Design the sheet from which a servo motor's stator core is stacked. All sizes are about the shaft axis.

- The stack is 48 mm long and is shrunk into a 120 mm aluminium bore with about 0.09 mm of interference, over a coat of epoxy. The epoxy fills the hot gap and cures at 150 °C, so that the bore still grips the stack when the motor is warm.
- An eight-pole magnet rotor, 78 mm across, turns inside it with 0.5 mm of air gap. Each pole sends about 0.9 mWb through the core, at 100 Hz in normal running and 200 Hz at most.
- The winding has 36 coils in two layers, so 36 slots. Each slot takes two coil sides of twenty 0.85 mm wires, about 24 mm² each, besides paper 0.25 mm thick and a wedge 0.5 mm thick.
- Wires are laid in from the bore, a few at a time.
- Slots must line up through the whole stack, and the stack must be set to a known angle in the housing.
- 20,000 motors a year need 48 mm of stack each.

At 200 Hz a solid core would overheat, so I stack 0.5 mm sheets of M400-50A. Sheets of 0.35 mm would lose less, but need 137 a motor against 96. At 1.92 million sheets a year a progressive die is the clear choice.

The outside is 120.09 mm and the bore 79 mm. Teeth are parallel, 3.5 mm wide, so that the slots widen outward and hold more copper. The price is a tooth flux density near 1.9 T at its peak (0.95 T in the gap × 6.9 / 3.5), close to saturation. The slots end at radius 53.7, which leaves a 6.3 mm yoke. Half a pole's flux passes it at 0.45 mWb / (6.3 × 48 mm) = 1.5 T.

The slot mouth is 2 mm, enough for the wires to drop in. Behind it, shoulders hold the wedge. The slot's outer corners are rounded by 0.8 mm.

A shallow notch, 4 mm wide, clocks the sheets in their jig and the stack in the housing. It lies behind a tooth, where the yoke is deepest.

The model, in CadQuery:

```python
"""Stator lamination."""

import math
import cadquery as cq

STATOR_BORE_D = 120
SHEET_T = 0.5
STATOR_OD, STATOR_ID, SLOTS, TOOTH_W = STATOR_BORE_D + 0.09, 79, 36, 3.5
NOTCH_X, NOTCH_W, NOTCH_FLOOR = -5.2, 4, 58.8  # behind a tooth; it clocks the sheets in their jig and the stack on the shrinking fixture
SLOT_MOUTH = 2
SLOT_NECK_R = 40.3
WEDGE_R = 40.8
SLOT_END_R = 53.7
SLOT_CORNER = 0.8


def mirrored(points):
    """An outline from its half above the x axis."""
    return [(x, -y) for x, y in points] + points[::-1]


def slot_side(x, inset=0):
    """The point at x on a slot's flank, or so far inside it; the teeth are parallel."""
    half = math.pi / SLOTS
    return x, x * math.tan(half) - (TOOTH_W / 2 + inset) / math.cos(half)


SLOT = mirrored([(STATOR_ID / 2 - 1, SLOT_MOUTH / 2), (SLOT_NECK_R, SLOT_MOUTH / 2), slot_side(WEDGE_R), slot_side(SLOT_END_R)])

slot = (
    cq.Workplane("XY")
    .polyline(SLOT)
    .close()
    .extrude(SHEET_T)
    .edges("|Z")
    .edges(">X")
    .fillet(SLOT_CORNER)
)

clocking_notch = (
    cq.Workplane("XY", origin=(NOTCH_X, NOTCH_FLOOR, 0))
    .box(NOTCH_W, 2, SHEET_T, centered=(True, False, False))
    .edges("|Z")
    .fillet(0.2)
)

sheet = (
    cq.Workplane("XY")
    .circle(STATOR_OD / 2)
    .circle(STATOR_ID / 2)
    .extrude(SHEET_T)
    .polarArray(0, 0, 360, SLOTS)
    .eachpoint(slot.val(), combine="cut")
    .cut(clocking_notch)
)

result = sheet
```
